An empty-bin stacker lifts its stack with two posts, one on each side, that run on fixed masts. They are tied together near the top by a U-shaped ring. Your part is the arm of that U: 30 a year.

Origin is the middle of the stack, which is 1,200 mm square; x is the way the stack leaves, and nothing may cross its path there. Each post's inner face is at y = 780, reaching from x = -60 to 60. The U's closed end is a 60 x 60 tube centred on x = -750. All centre lines lie at one height.

The working loads are small, about 150 Nm at the closed end. On site the masts may stand 1 mm off the posts' line on either side, and the arm must spring over that.

The arm has to tie the posts and still yield a little. A 60 x 60 x 3 tube matches the closed end for a clean 45° mitre. Taken as an arm 750 mm long, it needs about 525 N to move the post by 1 mm, and bends at 34 MPa doing so. The working load adds 13 MPa. S235 is ample.

It lies against the post's inner face, so its centre line is at y = 750 and its inside at 720. The stack passes with 120 mm to spare.

From the mitre's centre at x = -750 it runs 810 mm to x = 60, flush with the post's edge. That gives the weld the post's full 120 mm width and leaves the exit side open. This end is sawn square, ready for a cap.

CAD program (CadQuery, mm):

```python
"""Ring side. Its origin is the mitre's centre; x runs to the post, and z points outward, away from the stack."""

import cadquery as cq

TIE = (60, 60, 3)
LIFT_POST = (120, 60, 4)
RING_X = 750


def hollow(section, start, end):
    """A cold-formed hollow section, with corners of two walls' radius."""
    width, height, wall = section
    plane = cq.Workplane("YZ", origin=(start, 0, 0))
    outside = plane.rect(width, height).extrude(end - start).edges("|X").fillet(2 * wall)
    bore = (
        plane.rect(width - 2 * wall, height - 2 * wall)
        .extrude(end - start)
        .edges("|X")
        .fillet(wall)
    )
    return outside.cut(bore)


def make_ring_side():
    """Ends at the lift post: the ring is open on the side where the stack leaves."""
    width, height, _ = TIE
    tube = hollow(TIE, -height, RING_X + LIFT_POST[0] / 2)
    # The 45 degree mitre, longest at the top
    waste = (
        cq.Workplane("XZ")
        .polyline([(-2 * height, 2 * height), (-2 * height, -2 * height), (2 * height, -2 * height)])
        .close()
        .extrude(width, both=True)
    )
    return tube.cut(waste)


result = make_ring_side()
```
